- Front of the deepest drawer in an oval chest. It is the drawer's face and its only handle.
- Datum: x from mid-width, y from the chest's mid-depth, z from the front's lower edge.
- Opening: x = ±376, z = −3 to 253. Gaps under 5 mm.
- Outside: flat at y = −262 to x = ±270, then R200 corners, flush with 15 mm neighbours.
- Drawer sides: x = 351 to 363 each side, square ends at y = −229, z = 12 to 225, long edges rounded R4. Two 6 mm dowels each, 8 mm proud, at z = 44 and 193.
- Bottom: 6 thick, underside at z = 22; a 500 mm tongue reaches y = −251.5.
- A backing plate, up to 350 x 65, can close a hand opening from behind at the top edge. Its face is hollowed over 320 x 50 mm: 2 mm deep at the top edge, 9 mm at 27 mm down and 14 mm near the bottom.
- Loads: 100 N pull by one hand; a 267 N child on the top edge.
- Nothing may project. 3,000 a year.

With nothing allowed to project, the handle is cut into the board. A notch 302 x 27 mm in the top edge lets either hand in. A pocket behind it, 320 mm long and 50 mm deep from the top, leaves a lip 4 mm thick and 23 mm high. Behind the lip's upper edge, fingers have 11 mm in the board and 9 mm in the plate's hollow, 20 mm in all. A 100 N pull over an 80 mm hand bends it with 100 x 23 / (80 x 4² / 6) = 11 N/mm².

The board is 15 mm moulded plywood, 746 x 250 mm, with 3 mm gaps all round. Its ends sweep back with the corners and are blunted by a flat about 1 mm wide.

The sides meet that curve, so flat seats are routed for them, up to 7 mm deep. The dowels share the child's weight: 267 / (4 x 28) = 2.4 N/mm² in shear. Their holes leave at least 3 mm of wood in front. The groove for the bottom is 520 mm long and 5 mm deep, and stays within the flat, where a straight tongue fits.

The part in FreeCAD (millimetres):

```python
"""Deep front."""

import FreeCAD as App
import Part
from FreeCAD import Vector

WIDTH, DEPTH, CORNER = 940, 524, 200
SKIN = 15  # moulded panels
SEAM = 376  # centre to each side of the opening
GAP = 3
EDGE_R = 2
FRONT_LAND = 216.5
DEEP_FRONT_H = 250
INNER_Y = DEPTH / 2 - SKIN
NOTCH_L, NOTCH_H, NOTCH_R = 302, 27, 10  # alike on all fronts
GRIP_L, GRIP_LIP = 320, 4  # finger pocket behind the notch
GRIP_H = 50
BOX_T, SIDE_R, SIDE_DROP = 12, 4, 25
SIDE_Y = -229
SIDE_LIFT = 12
BOTTOM_T, GROOVE_Z, GROOVE_DEPTH, PLAY = 6, 10, 5, 0.5
GROOVE_W = BOTTOM_T + PLAY
FRONT_GROOVE_L = 520
PIN_D = 6
PIN_IN_FACE = 8
JOINT_INSET = 32  # dowels from the upper and lower edges of a side
SLIDE_ROOM = 13
BOX_OUT = SEAM - SLIDE_ROOM
BOX_IN = BOX_OUT - BOX_T

X, Y, Z = Vector(1, 0, 0), Vector(0, 1, 0), Vector(0, 0, 1)


def edges_along(shape, axis):
    """The edges whose ends lie apart in the direction of axis."""
    return [
        e
        for e in shape.Edges
        if abs((e.Vertexes[-1].Point - e.Vertexes[0].Point).dot(axis)) > 0.001
    ]


def plan(inset, height):
    """The body's outline, drawn in by inset and raised to height."""
    length, width = WIDTH - 2 * inset, DEPTH - 2 * inset
    body = Part.makeBox(length, width, height, Vector(-length / 2, -width / 2, 0))
    return body.makeFillet(CORNER - inset, edges_along(body, Z))


def moulding(height, x0, x1, y0, y1):
    """The stretch of the curved wall that lies in a window of the plan."""
    window = Part.makeBox(x1 - x0, y1 - y0, height, Vector(x0, y0, 0))
    return plan(0, height).cut(plan(SKIN, height)).common(window)


def pocket(x, y, z, length, height, radius):
    """A cutter centred on x and z, SKIN deep from y to the back, with rounded corners."""
    block = Part.makeBox(length, SKIN, height, Vector(x - length / 2, y, z - height / 2))
    return block.makeFillet(radius, edges_along(block, Y))


def side_height(front_h):
    return front_h - SIDE_LIFT - SIDE_DROP


def joint_levels(front_h):
    """Heights of the dowels over the lower edge of a drawer's box."""
    return JOINT_INSET, side_height(front_h) - JOINT_INSET


def pin_places(side, front_h):
    return [(side * (BOX_IN + BOX_T / 2), SIDE_LIFT + z) for z in joint_levels(front_h)]


height = DEEP_FRONT_H

# the upper and lower edges are rounded, without those of the ends
front = moulding(height, GAP - SEAM, SEAM - GAP, -DEPTH, 0)
front = front.makeFillet(EDGE_R, edges_along(front, X))
front = front.cut(
    Part.makeBox(WIDTH, DEPTH, 3 * height, Vector(-WIDTH / 2, -FRONT_LAND, -height))
)

for length, drop, start in ((NOTCH_L, NOTCH_H, 0), (GRIP_L, GRIP_H, GRIP_LIP)):  # notch, and finger pocket
    front = front.cut(pocket(0, start - DEPTH / 2, height, length, 2 * drop, NOTCH_R))

# housings for the sides
for side in (-1, 1):
    front = front.cut(
        pocket(
            side * (BOX_IN + BOX_OUT) / 2,
            SIDE_Y,
            SIDE_LIFT + side_height(height) / 2,
            BOX_T + PLAY,
            side_height(height) + PLAY,
            SIDE_R,
        )
    )

# groove for the bottom
r = GROOVE_W / 2
x = FRONT_GROOVE_L / 2 - r
z = SIDE_LIFT + GROOVE_Z + r
a, b = Vector(-x, -INNER_Y, z - r), Vector(x, -INNER_Y, z - r)
c, d = Vector(x, -INNER_Y, z + r), Vector(-x, -INNER_Y, z + r)
slot = Part.Wire(
    [
        Part.LineSegment(a, b).toShape(),
        Part.Arc(b, Vector(x + r, -INNER_Y, z), c).toShape(),
        Part.LineSegment(c, d).toShape(),
        Part.Arc(d, Vector(-x - r, -INNER_Y, z), a).toShape(),
    ]
)
front = front.cut(Part.Face(slot).extrude(Vector(0, -GROOVE_DEPTH, 0)))

for x, z in pin_places(-1, height) + pin_places(1, height):
    front = front.cut(
        Part.makeCylinder(PIN_D / 2, PIN_IN_FACE, Vector(x, SIDE_Y, z), Vector(0, -1, 0))
    )

result = front
Part.show(result)
```
